- Insulating former for a 20 ohm, 500 W resistance winding.
- It carries 11.7 m of 0.9 mm wire, with at least 2 mm between turns, and a 12 mm wide metal band near each end.
- Keep the wound surface under 1.5 W/cm², measured over a coat that adds 3 mm to the radius.
- At each end an insulator enters the bore with a 44.5 mm spigot, 5 mm deep. Its 6 mm square key is centred 22.5 mm from the axis and stops rotation.
- An earthed M6 rod runs through the bore and clamps the ends with 200 N. Air must flow through as well.
- Transverse load 200 N at mid-length.
- Wire up to 450 °C, with fast heating pulses.
- The end supports accept up to 3 mm of extra length.
- Yearly need: 2,000.

Repeated heating pulses call for a ceramic with low expansion, so the core is cordierite, C410. A constant section lets it be extruded, keyway included, and then fired. It stays unglazed so that the coat can grip.

At 60 mm outside, one turn takes 191 mm of wire, so 11.7 m makes 61 turns. A 3 mm pitch leaves 2.1 mm between them and a wound length of 183 mm. Over the coat that is π × 6.6 × 18.3 = 379 cm², or 1.3 W/cm². Two bands, with small gaps beside them, bring the length to 220 mm.

The 46 mm bore gives the spigot 0.75 mm all round for firing scatter. The keyway is 7 mm square with rounded corners, which leaves 0.5 mm each side of the key and 4 mm of wall behind it.

The 200 N load bends the tube at only 0.8 MPa.

CAD program (build123d, mm):

```python
"""Core."""

from build123d import *

CORE_D, CORE_BORE, CORE_L = 60, 46, 220
KEY_W, KEY_AT, KEY_PLAY = 6, 22.5, 1  # a square key, its middle so far from the axis

with BuildPart() as core:
    with BuildSketch():
        Circle(CORE_D / 2)
        Circle(CORE_BORE / 2, mode=Mode.SUBTRACT)
        with Locations((KEY_AT, 0)):
            RectangleRounded(KEY_W + KEY_PLAY, KEY_W + KEY_PLAY, 1, mode=Mode.SUBTRACT)
    extrude(amount=CORE_L / 2, both=True)

result = core.part
```
